Four 6 mm rods carry an underwater vehicle from its lifting handle. They run down through an acetal block in 11 mm holes, and a bush centres each rod at both ends of its hole.

- Each hole ends, above and below, in a flat seat 16 mm across, 100.5 mm from the vehicle's axis. The holes stand 50 mm to the side of the axis, where the round hull, 115 mm in radius, cuts the seat off 5.9 mm outboard of the hole's centre.
- Below, a self-locking M6 dome nut, 10 mm across flats and 12 mm high, bears on the bush. It must not stand lower than 115 mm from the axis.
- Above, the bush is fixed to the rod and takes the nut's clamping force.
- Load: 520 N shared by four rods, so 130 N each, plus the nut's tightening.
- Sea water. 40 pieces a year.

The nut is 10 mm across flats and the hole is 11 mm, so without a bush the nut would pull into the plastic. A flange 15 mm across bridges the hole and still drops into the 16 mm seat. The full ring would be π/4 x (15² - 11²) = 82 mm², but outboard 10 mm² of it hangs over the cut-off seat. The flange bears on 72 mm², and the lifting load adds only 1.8 MPa.

The nut's tightening weighs more. An M6's usual 7 N m would pull with about 7 / (0.2 x 0.006) = 5800 N, or 81 MPa on the seat, and acetal yields at about 65 MPa. So the nut is tightened to only 1 N m beyond the torque that its locking ring takes: about 830 N, or 12 MPa. The locking ring keeps it from working loose.

Height is tight below: 115 - 100.5 - 12 leaves 2.5 mm, so the flange is 2 mm thick.

The shank is 10.9 mm across and 10 mm long, long enough to keep the rod upright in its hole. The bore is 6.2 mm, an easy fit on the rod. One design serves both ends. It is turned from stainless 316 bar, which can be welded to a stainless rod above, then parted off and faced. A small chamfer leads the shank in.

The model, in CadQuery:

```python
"""Bush for the lifting handle's rods, drawn along X: the flange's face that bears on the seat is at x = 0, and the shank points to -x, into the hole."""

import cadquery as cq

BUSH_FLANGE = 2

# (x, r) points, revolved about X
BAIL_BUSH = [
    (-10, 5), (-9.5, 5.45), (0, 5.45), (0, 7.5), (BUSH_FLANGE - 0.5, 7.5), (BUSH_FLANGE, 7),
    (BUSH_FLANGE, 3.1), (-10, 3.1),
]

bush = cq.Workplane("XY").polyline(BAIL_BUSH).close().revolve(360, (0, 0, 0), (1, 0, 0))

result = bush
```
